- Carries the handle's push to a live wire coupler in a breaker pole, and insulates the two. Their joint folds to trip.
- Datum: crank pin axis; x toward the joint; w across the pole.
- Crank pin: Ø1.8, w −1.2 to 2.15.
- Coupler: Ø1.2 leg at x = 5, w −2.2 to 5.8. Its bridge, axis at w 5.8, runs on 6 mm at +3° from x. The link must stop it there; it folds the other way.
- At OFF the leg must be free to move 0.5 mm away from the crank pin.
- Trip finger, w −5.5 to −3.9, pushes a Ø2 round face centred 6.3 mm from the datum at +30°.
- Return spring's leg, Ø0.4 at w 3.35, bears on a Ø1.2 face centred 1.1 mm from the datum at −130°.
- Cover face at w 6.6.
- Compression: 9.3 N.
- 2,000,000 a year.

Five contacts at different levels, all square to one plane, suit a single moulding pulled along w. PBT-GF30 V0 insulates and stays stiff, and the load is light: 9.3 N on 1.8 × 3.25 mm of pin is 1.6 MPa.

The body is 4.1 mm thick. Its crank bore is Ø1.9 and blind, closed by 0.8 mm. The coupler's leg runs in a slot 1.3 mm wide that lets it move 0.8 mm outward, more than the 0.5 asked. In compression the leg sits at the slot's inner end, so the 5 mm length holds.

A nose carries a small post up beside the coupler's bridge, to w 6.2. The bridge rests on it at 3° past straight and can only fold the other way. The trigger is a Ø2 peg on a short arm, reaching down to w −5.5 across the finger's full thickness. A Ø1.2 peg on the upper face takes the spring's leg and ends 0.2 mm under the cover.

The model, in CadQuery:

```python
"""Link. The handle spring bears on its peg: that returns the handle and sets the knee against the nose."""

from math import cos, radians, sin
import cadquery as cq


def polar(length, angle):
    return cq.Vector(length * cos(radians(angle)), length * sin(radians(angle)), 0)


DRAFT = 0.6
PLAY = 0.2
PIN_PLAY = 0.1
LAND = 6.6  # the cover's face, which keeps link and coupler on their pins
CRANK_PIN = 1.8
LINK_L = 5
KNEE_SET = 3
LINK_W = (-1.1, 1.8, 2.2, 3)  # face, tail, cap, back
LINK_D, LINK_SHANK, LINK_SLOT, LINK_PEG, LINK_PEG_D = 3.7, 3.1, 0.8, polar(1.1, -130), 1.2
TRIGGER, TRIGGER_D = polar(6.3, 30), 2  # the link's peg that the trip lever pushes
COUPLER_D = 1.2
TRIP_W = (-5.5, -3.9)


def disc(d, z, at=cq.Vector(0, 0, 0)):
    return cq.Workplane("XY", origin=(at.x, at.y, z)).circle(d / 2)


def slot(d, a, b, z):
    """A round-ended bar from a to b."""
    middle = (a + b) * 0.5
    plane = cq.Plane(origin=(middle.x, middle.y, z), xDir=b - a, normal=(0, 0, 1))
    return cq.Workplane(plane).slot2D((b - a).Length + d, d)


def at_knee(z):
    """A workplane at the knee, turned to its set."""
    return cq.Workplane(cq.Plane(origin=(LINK_L, 0, z), xDir=polar(1, KNEE_SET), normal=(0, 0, 1)))


knee, hub = cq.Vector(LINK_L, 0, 0), cq.Vector(0, 0, 0)
slot_end = knee + polar(LINK_SLOT, KNEE_SET)
face, tail, cap, back = LINK_W

tail_profile = (
    cq.Sketch()
    .polygon([(0, -1.5), (3.9, 0), (3.9, 2), (2, 2), (0, 1.5), (0, -1.5)])
    .vertices(cq.selectors.NearestToPointSelector((3.9, 0, 0)))
    .fillet(0.5)
    .reset()
    .vertices(cq.selectors.NearestToPointSelector((3.9, 2, 0)))
    .fillet(0.3)
    .reset()
)

# the upright on the tail, with rounded corners
u0, v0, u1, v1, radius = 2.3, COUPLER_D / 2 - 0.03, 3.8, 1.9, 0.3
upright = (
    at_knee(back)
    .center((u0 + u1) / 2, (v0 + v1) / 2)
    .rect(u1 - u0 - 2 * radius, v1 - v0 - 2 * radius)
    .offset2D(radius)
    .extrude(LAND - 0.4 - back, taper=DRAFT)
)

link = (
    disc(LINK_D, back)
    .extrude(face - back, taper=DRAFT)
    .union(slot(LINK_SHANK, hub, slot_end, back).extrude(face - back, taper=DRAFT))
    .union(at_knee(tail).placeSketch(tail_profile).extrude(back - tail))
    .union(upright)
    .union(disc(LINK_PEG_D, back, LINK_PEG).extrude(LAND - PLAY - back, taper=DRAFT))
    .union(slot(TRIGGER_D, cq.Vector(LINK_L - 1, 0, 0), TRIGGER, back).extrude(face - back, taper=DRAFT))
    .union(disc(TRIGGER_D, back, TRIGGER).extrude(TRIP_W[0] - back, taper=DRAFT))
    .cut(disc(CRANK_PIN + PIN_PLAY, face).extrude(cap - face))
    # the slot takes the handle's overtravel, so that the knee always resets
    .cut(slot(COUPLER_D + PIN_PLAY, knee, slot_end, face).extrude(back - face))
)

result = link
```
